Two parallel floor beams carry a bottle-unloading machine, and a pallet stands between them. I need the tie that holds the beams apart behind the pallet and takes the push when the pallet is run home. Take the left beam's inner face as x = 0 and the floor as z = 0. The right beam's inner face is at x = 1320.

From each beam a steel tongue reaches 60 mm towards the other. It is 88 mm wide and 12.7 mm thick, with its top at z = 162.1. It has two M10 threads, 40 mm from the beam and 26 mm to each side of the middle.

Two pallet stops, 50.8 mm high and 19 mm wide, will be welded to the tie's front at x = 93 and 993, centred at z = 108. A full pallet of 730 kg dragged against them pushes with about 2.1 kN in all. The floor is damp. Fifteen a year.

The tie has to slip over both tongues and resist a sideways push, so a closed tube does both jobs. I take S235 box section, 108 × 152.4 mm with a 3 mm wall, sawn to 1320 mm so that its ends meet the beams.

Inside it is 102 mm wide, which clears the 88 mm tongues, and its top wall rests on them. Four 11 mm holes in that wall, 40 mm from the ends, take M10 screws from above, where a key reaches them.

The stops share 2.1 kN. The bending moment is greatest at the right-hand stop: 0.86 kN × 327 mm = 0.28 kN m. Over a section modulus of 55 cm³ that is 5 N/mm², so 3 mm is ample. The tall front face gives the stops flat metal to be welded to. Paint follows the welding.

The part in CadQuery (millimetres):

```python
"""Pallet tie. The origin is the middle of the tube, which lies at x = 660 and z = 88.9 in the brief's terms."""

import cadquery as cq

BOTH = (-1, 1)
CLEAR = {4: 4.5, 5: 5.5, 6: 6.6, 8: 9, 10: 11, 12: 13.5}  # ISO 273, medium
TUBE_W, TUBE_H, TUBE_INNER_R = 107.95, 152.4, 4
LIGHT_WALL = 3
FRAME_SPAN, MIDDLE_BEAM_X = 3056, 1628
TONGUE_HOLES = [(40, -26), (40, 26)]


def box_tube(width, height, wall, length, inner_r=TUBE_INNER_R):
    bore = cq.Workplane("XY").box(length, width - 2 * wall, height - 2 * wall).edges("|X").fillet(inner_r)
    return cq.Workplane("XY").box(length, width, height).edges("|X").fillet(inner_r + wall).cut(bore)


span = FRAME_SPAN - MIDDLE_BEAM_X

half = (span - TUBE_W) / 2
tie = (
    box_tube(TUBE_W, TUBE_H, LIGHT_WALL, 2 * half)
    .faces(">Z")
    .workplane(origin=(0, 0, 0))
    .pushPoints([(side * (half - x), y) for side in BOTH for x, y in TONGUE_HOLES])
    .hole(CLEAR[10], LIGHT_WALL)
)

result = tie
```
